A trailer mover's rubber track is driven by a toothed wheel at each end; this is the wheel's body. Datum: the body's end face nearest the machine's middle, at z 0; z runs outward along the axis.
- Bearing: 42 mm outside, z 0 to 9; its outer ring turns with the wheel. A fixed axle up to 25 mm thick passes through.
- Chain sprocket: seats at z 118.5 with a pilot 41.94 mm across and 3 long; six M6 screws on a 52 mm circle. A flange disc uses the same circle at z 0.
- Belt: lies at radius 57.5. It has 28 ribs per turn, 4 high, 7 wide at the root and 4 at the tip, from z 26.5 to 99.5. Two rows of guide horns, 8 high and 12 wide, are centred at z 26.5 and 99.5.
- Torque 100 N m at peak; 2.3 kN from the ground and up to 4 kN from the belt's pull.
- Mud and grit must not pack the teeth.
- 2,000 a year.

The teeth, spokes and screw bosses all run straight along the axis, so one 6063-T6 extrusion gives them together. It is sawn to 118.5 mm, then bored, grooved and tapped.

The tooth gaps are the belt's ribs plus 0.3 mm of play, 4.3 mm deep. The rim's inside is at 50 mm radius, so 3.2 mm remains under each gap. Six 3 mm spokes join it to the hub, each ending in a boss for the M6 threads. At 100 N m each sprocket screw sees 100 / 0.026 / 6 = 640 N.

Two turned grooves, 13 mm wide, take the horns with 0.5 mm at each side. Their floor is at 48.5 mm radius, deeper than the rim, so they open into the hollows between the spokes and let dirt out of the teeth. That leaves 60 mm of tooth between them for the drive.

The 41.98 mm seats grip the turning bearing ring and centre the sprocket.

The part in CadQuery (millimetres):

```python
"""Wheel drum."""

import math
import cadquery as cq

PITCH = {3: 0.5, 4: 0.7, 5: 0.8, 6: 1, 8: 1.25}
LEAD_IN = 0.5
BELT_IN = 61
BELT_LAND_R = 57.5
WHEEL_TEETH = 28
COG_H, COG_BASE, COG_TOP, COG_PLAY = 4, 7, 4, 0.3
HORN_ROWS = (25, 98)
HORN_H = 8
HORN_W = 12
HORN_PLAY = 0.5
FOOT_BEARING = (25, 42, 9, 30.5)
WHEEL_BEARING = (20, 42, 12, 27)
WHEEL_SEAT_D = WHEEL_BEARING[1] - 0.02
DRUM_AT, DRUM_L, RIM_R, HUB_R, HUB_BORE, SPOKE_T, BOSS_R = 59.5, 118.5, 50, 24.5, 39, 3, 6
SPOKES, BOLT_R, DRUM_THREAD = 6, 26, 14
SPROCKET_PILOT = 3


def tan(degrees):
    return math.tan(math.radians(degrees))


def polar(r, degrees):
    return r * math.cos(math.radians(degrees)), r * math.sin(math.radians(degrees))


def turned(corners):
    """A solid of revolution about z from corners (radius, z)."""
    return cq.Workplane("XZ").polyline(corners).close().revolve(360, (0, 0), (0, 1))


def cog(play=0):
    """A tooth gap along the drum, with x pointing out of the rim."""
    base, top = COG_BASE / 2 + play + (COG_BASE - COG_TOP) / 2 / COG_H, COG_TOP / 2 + play
    corners = [(1, -base), (1, base), (-COG_H - play, top), (-COG_H - play, -top)]
    return cq.Workplane("XY").polyline(corners).close().extrude(DRUM_L)


def blind_thread(m, deep):
    """A tapped hole down from z = 0, with the rest of its tap drill."""
    core, floor = (m - PITCH[m]) / 2, deep + 3 * PITCH[m]
    return turned([(0, 0), (m / 2, 0), (m / 2, -deep), (core, -deep), (core, -floor), (0, -floor - core * tan(31))])


HORN_WAY = HORN_W + 2 * HORN_PLAY
WHEEL_BOLTS = [polar(BOLT_R, 360 / SPOKES * k) for k in range(SPOKES)]


def drum_windows():
    """The openings between the spokes, all along the drum."""
    return (
        cq.Workplane("XY")
        .circle(RIM_R)
        .circle(HUB_R)
        .extrude(DRUM_L)
        .polarArray((HUB_R + RIM_R) / 2, 0, 360, SPOKES)
        .rect(RIM_R - HUB_R + 2, SPOKE_T)
        .extrude(DRUM_L, combine="cut")
        .polarArray(BOLT_R, 0, 360, SPOKES)
        .circle(BOSS_R)
        .extrude(DRUM_L, combine="cut")
        .edges("|Z")
        .fillet(2)
    )


def bearing_seat(deep):
    """A seat down from z = 0, with its lead-in."""
    r = WHEEL_SEAT_D / 2
    return turned([(0, 0), (r + LEAD_IN, 0), (r, -LEAD_IN), (r, -deep), (0, -deep)])


GROOVE_R, GROOVES = BELT_LAND_R - HORN_H - 1, [BELT_IN + row - HORN_WAY / 2 - DRUM_AT for row in HORN_ROWS]
DRUM_SEATS = (2 * SPROCKET_PILOT, FOOT_BEARING[2])  # for the sprocket's pilot, and for the foot bearing

gap = cog(COG_PLAY).val()
gaps = (
    cq.Workplane("XY")
    .polarArray(BELT_LAND_R, 180 / WHEEL_TEETH, 360, WHEEL_TEETH)
    .eachpoint(lambda loc: gap.moved(loc), True)
)
drum = (
    cq.Workplane("XY")
    .circle(BELT_LAND_R)
    .circle(HUB_BORE / 2)
    .extrude(DRUM_L)
    .cut(gaps)
    .cut(drum_windows())
)

for z in GROOVES:  # for the horns; they open the rim, and let the dirt out of the teeth
    drum = drum.cut(
        cq.Workplane("XY", origin=(0, 0, z)).circle(BELT_LAND_R + 1).circle(GROOVE_R).extrude(HORN_WAY)
    )

thread = blind_thread(6, DRUM_THREAD).val()
ends = (cq.Location((0, 0, DRUM_L)), cq.Location((0, 0, 0), (1, 0, 0), 180))
for end, deep in zip(ends, DRUM_SEATS):
    drum = drum.cut(bearing_seat(deep).val().moved(end))
    for x, y in WHEEL_BOLTS:
        drum = drum.cut(thread.moved(end * cq.Location((x, y, 0))))

result = drum
```
